A bait boat steers with one rudder behind its propeller, and this is the blade.

Datum is the axis of the upright rudder stock, x aft, with y = 0 at the underside of the flange above the blade; y is up. The stock is 6 mm stainless bar and ends at y = -34.3. A fixed guard ends 19 mm ahead of the axis. The deck's edge is 53 mm behind it, and the blade should not pass that. The boat stands on ground at y = -63.5. Tunnel walls stand 34 mm to each side.

The blade swings 35 degrees each way. Water comes off the propeller at up to 3.5 m/s. The servo gives 0.3 N m at the stock, and should need no more than half of it. Weed and gravel are normal. 600 a year.

At these speeds a flat plate steers well enough, so I laser-cut the blade from 1.5 mm stainless 304, which welds to the stock and takes knocks from gravel.

It is 52 mm deep, 48 mm long at the top and 39 mm at the bottom, about 2,230 mm² with its corners rounded. The side force is then near 0.5 x 1000 x 3.5² x 0.00223 = 14 N. About a quarter of the area lies ahead of the axis, so the force acts some 7 mm behind it and asks for 0.1 N m.

With its top just under the flange, the blade ends about 11 mm above the ground. It reaches 12 mm ahead of the axis and 36 mm behind, clear of guard and deck edge. At 35 degrees the tail swings 21 mm sideways, inside the tunnel.

A slot 6.1 mm wide and 34 mm deep takes the whole stock, so weld runs down both sides. The lower corners are rounded by 8 mm, the upper by 3 mm.

CAD program (CadQuery, mm):

```python
"""Rudder blade. Lies flat: x aft of the stock's axis, y up from its top edge, which hangs 0.3 below the flange. The stock, fully round, is welded into its slot."""

import cadquery as cq

STOCK_D = 6
BLADE_T = 1.5
BLADE_SPAN = 52
BLADE_LEAD = 12
BLADE_TRAIL = 36
BLADE_LAP = 34

slot = cq.Workplane("XY").rect(STOCK_D + 0.1, 2 * BLADE_LAP).extrude(BLADE_T)

blade = (
    cq.Workplane("XY")
    .polyline([(-BLADE_LEAD, 0), (3 - BLADE_LEAD, -BLADE_SPAN), (BLADE_TRAIL - 6, -BLADE_SPAN), (BLADE_TRAIL, 0)])
    .close()
    .extrude(BLADE_T)
    .edges("|Z").edges("<Y").fillet(8)
    .edges("|Z").edges(">Y").fillet(3)
    .cut(slot)
)

result = blade
```
